An optical encoder sits behind a motor and needs a body that holds its bearings and optics. Datum is the motor's seat, positive rearward; angles start at the horizontal.

The motor offers a pilot 53.98 across and 4 high, and M3 threads on a 67 circle at 0° and 180°. A 15 mm coupling fills the middle up to 19; its set screws at 16, facing 90° and 180°, are tightened last. Two 8 × 16 × 5 bearings, 2 apart, are bonded in with 0.03 of compound. The code disc's front face is at 35.5. A glass reticle, 12 × 7 × 1.5, must lie 0.2 in front of it at radius 17.5, 270°, with light passing through.

A detector board hangs below on two M2 screws at (±9.5, -15.5), with six pins at 1.27 pitch rising at y = -23. A dust ring of 58 bore and the main board take four M2.5 screws on a 50 circle, the first at 45°. Make 20,000 a year.

The 0.2 gap rules the design: as few faces as possible may stand between bearing and glass. So bearing seat, deck and reticle seat are all machined in one A380 die casting.

The deck is at 34. A pocket 0.2 deep puts the reticle's rear face at 35.3, just 0.2 from the disc. A 5 mm hole under it passes the light, and a slot beside it passes the pins.

The bearings sit in a 16.03 bore, 12 long, which ends at a lip of 13.5 bore. The lip stops the rear bearing, and the hub starts at 20.5, clear of the coupling. The 54 register is bored in the same chucking, so encoder and motor shafts line up.

The drafted body is 60 across at its foot, and two ears 3 thick carry the M3 screws. Two 8 mm holes in the wall reach the coupling's set screws. The deck's rim is turned to 57.8 to centre the dust ring.

CAD program (CadQuery, mm):

```python
"""Encoder housing."""

from math import cos, hypot, radians, sin, tan
import cadquery as cq

STOCK = 0.5  # a side, on the faces of die castings that are machined
CLEARANCE = {2: 2.4, 2.5: 2.9, 3: 3.4, 4: 4.5, 5: 5.5, 6: 6.6}
LEAD_IN = 0.5
FINE_ROOT_R = 0.6
FLANGE_T = 12
FRAME_AT, FRAME_L = FLANGE_T, 98
REAR_BEARING, REAR_BEARING_AT = (20, 47, 14, 28.6), 105
REAR_JOURNAL_END = REAR_BEARING_AT + REAR_BEARING[2] + 1
REAR_AT = FRAME_AT + FRAME_L
ENCODER_SEAT = 10
ENCODER_PILOT_D = 54
ENCODER_PILOT_H = 4
ENCODER_AT, HOUSING_D, HOUSING_H, DECK_T = REAR_AT + ENCODER_SEAT, 59, 34, 3
ENCODER_CIRCLE = 67
ENCODER_M = 3
ENCODER_EAR_T = 3
SMALL_BEARING = (8, 16, 5, 10.6)
SPACER_L = 2
HOUSING_LIP = 1.5
HOUSING_LIP_D = 13.5
DECK_AT = ENCODER_AT + HOUSING_H
SMALL_REAR_AT = DECK_AT - HOUSING_LIP - SMALL_BEARING[2]
SMALL_FRONT_AT = SMALL_REAR_AT - SPACER_L - SMALL_BEARING[2]
COUPLING_AT = REAR_JOURNAL_END
COUPLING_L = 19
GRUB_FROM = 3
GRUB_ANGLES = (90, 180)
ACCESS_D = 8
GRUB_AT = (COUPLING_AT + GRUB_FROM, COUPLING_AT + COUPLING_L - GRUB_FROM)
BOND_GAP = 0.03  # for the retaining compound in and round the small bearings
RETICLE_L = 12
RETICLE_W = 7
RETICLE_CORNER = 1.5
RETICLE_SINK = 0.2
RETICLE_PLAY = 0.06
BEAM_HOLE = 5
TRACK_R = 17.5
DUST_LIP = 2
BOARD_CIRCLE = 50
BOARD_M = 2.5
DETECTOR_M = 2
DETECTOR_SCREWS, DETECTOR_PAD = [(-9.5, -15.5), (9.5, -15.5)], 1.5  # the board hangs under the deck, where it can be set while the disc is read
STACKER_Y = -23
STACKER_PINS = 6
STACKER_PITCH = 1.27
STACKER_SLOT = 2


def polar(radius, angle):
    return radius * cos(radians(angle)), radius * sin(radians(angle))


def circle_of(diameter, count, first=0):
    return [polar(diameter / 2, first + k * 360 / count) for k in range(count)]


def lean(height, angle):
    return height * tan(radians(angle))


ENCODER_HOLES = circle_of(ENCODER_CIRCLE, 2)
BOARD_HOLES = circle_of(BOARD_CIRCLE, 4, 45)


def turned(points):
    """A round piece from half of its section, as (radius, z)."""
    return cq.Workplane("XZ").polyline(points).close().revolve(360, (0, 0, 0), (0, 1, 0))


def cone(d, z0, z1, draft):
    """A boss or core pin, d across at its tip z1, that widens toward z0."""
    return turned([(0, z0), (d / 2 + lean(abs(z1 - z0), draft), z0), (d / 2, z1), (0, z1)])


SMALL_SEAT_R, HUB_END = (SMALL_BEARING[1] + BOND_GAP) / 2, SMALL_FRONT_AT - ENCODER_AT
HOUSING_BORE_CUT = [(SMALL_SEAT_R + 0.3, HUB_END), (SMALL_SEAT_R, HUB_END + 0.3), (SMALL_SEAT_R, HOUSING_H - HOUSING_LIP), (HOUSING_LIP_D / 2, HOUSING_H - HOUSING_LIP), (HOUSING_LIP_D / 2, HOUSING_H)]
HOUSING_REGISTER_CUT = [(ENCODER_PILOT_D / 2 + LEAD_IN, 0), (ENCODER_PILOT_D / 2, LEAD_IN), (ENCODER_PILOT_D / 2, ENCODER_PILOT_H + 1)]
DECK_PILOT_R = HOUSING_D / 2 - 0.6
BOARD_BOSS_L = 9
BOARD_BOSS_D, DETECTOR_BOSS_D = 6, 5
STACKER_SPAN = (STACKER_PINS - 1) * STACKER_PITCH


def radial(z, angle, radius):
    """A workplane beside the axis, with its Z outward."""
    return cq.Workplane(cq.Plane((*polar(radius, angle), z), (0, 0, 1), (*polar(1, angle), 0)))


def is_root(edge):
    """The sharp hollow edges round the ears and the bosses."""
    c = edge.Center()
    if 0 < c.z < ENCODER_EAR_T + 0.1 and abs(hypot(c.x, c.y) - HOUSING_D / 2) < 1:
        return True
    if not any(hypot(c.x - x, c.y - y) < 4 for x, y in BOARD_HOLES + DETECTOR_SCREWS):
        return False
    if edge.geomType() == "CIRCLE":  # all but the rims of the tips
        return all(abs(edge.radius() - d / 2) > 0.01 for d in (BOARD_BOSS_D, DETECTOR_BOSS_D))
    return edge.geomType() != "LINE"


def encoder_housing_casting():
    deck, under = HOUSING_H + STOCK, HOUSING_H - DECK_T
    points = [(ENCODER_PILOT_D / 2 - 0.4, -STOCK), (HOUSING_D / 2 + 0.5, -STOCK), (HOUSING_D / 2 - 0.1, deck), (HOUSING_LIP_D / 2 - STOCK, deck),
              (HOUSING_LIP_D / 2 - STOCK - 0.15, HOUSING_H - HOUSING_LIP - STOCK), (SMALL_SEAT_R - 0.8, HOUSING_H - HOUSING_LIP - STOCK), (SMALL_SEAT_R - 0.3, HUB_END - STOCK),
              (SMALL_SEAT_R + 2.7, HUB_END - STOCK), (SMALL_SEAT_R + 3.3, under), (ENCODER_PILOT_D / 2 - 1.2, under)]
    shell = (
        cq.Sketch()
        .polygon([*points, points[0]])
        .vertices(cq.selectors.BoxSelector((0, under - 0.1, -1), (HOUSING_D, under + 0.1, 1)))
        .fillet(1.5)
    )
    casting = cq.Workplane("XZ").placeSketch(shell).revolve(360, (0, 0, 0), (0, 1, 0))

    foot = cq.Workplane("XY", origin=(0, 0, -STOCK))
    ears = (
        foot.slot2D(ENCODER_CIRCLE + 9, 9)
        .extrude(ENCODER_EAR_T + STOCK, taper=3)
        .cut(cq.Workplane("XY", origin=(0, 0, -STOCK)).circle(HOUSING_D / 2 - 1).extrude(ENCODER_EAR_T + STOCK))
    )
    casting = casting.union(ears)

    for x, y in BOARD_HOLES:
        casting = casting.union(cone(BOARD_BOSS_D, under + 1, HOUSING_H - BOARD_BOSS_L, 2).translate((x, y, 0)))
    for x, y in DETECTOR_SCREWS:
        casting = casting.union(cone(DETECTOR_BOSS_D, under + 1, under - DETECTOR_PAD, 5).translate((x, y, 0)))
    return casting.edges().filter(is_root).fillet(FINE_ROOT_R)


housing = encoder_housing_casting().intersect(
    turned([*HOUSING_REGISTER_CUT, (SMALL_SEAT_R + 5, ENCODER_PILOT_H + 1), (SMALL_SEAT_R + 5, HUB_END), *HOUSING_BORE_CUT, (DECK_PILOT_R - 0.3, HOUSING_H),
            (DECK_PILOT_R, HOUSING_H - 0.3), (DECK_PILOT_R, HOUSING_H - DUST_LIP - 0.5), (40, HOUSING_H - DUST_LIP - 0.5), (40, 0)])
)
housing = (
    housing.copyWorkplane(cq.Workplane("XY", origin=(0, 0, HOUSING_H)))
    .pushPoints(ENCODER_HOLES)
    .hole(CLEARANCE[ENCODER_M])
    .pushPoints(BOARD_HOLES)
    .hole(BOARD_M, BOARD_BOSS_L)
    .pushPoints(DETECTOR_SCREWS)
    .hole(DETECTOR_M, DECK_T + DETECTOR_PAD)
)

# The reticle's seat with the hole for the beam, and the stacker's slot
reticle_seat = (
    cq.Sketch()
    .push([(0, -TRACK_R)])
    .rect(RETICLE_L + RETICLE_PLAY, RETICLE_W + RETICLE_PLAY)
    .reset()
    .vertices()
    .fillet(RETICLE_CORNER)
)
housing = (
    housing.copyWorkplane(cq.Workplane("XY", origin=(0, 0, HOUSING_H)))
    .placeSketch(reticle_seat)
    .cutBlind(-RETICLE_SINK)
    .moveTo(0, -TRACK_R)
    .circle(BEAM_HOLE / 2)
    .moveTo(0, STACKER_Y)
    .slot2D(STACKER_SPAN + STACKER_SLOT, STACKER_SLOT)
    .cutBlind(-DECK_T - 1)
)

for angle in GRUB_ANGLES:
    housing = housing.copyWorkplane(radial(GRUB_AT[1] - ENCODER_AT, angle, HOUSING_D / 2 + 1)).hole(ACCESS_D, 8)

result = housing
```
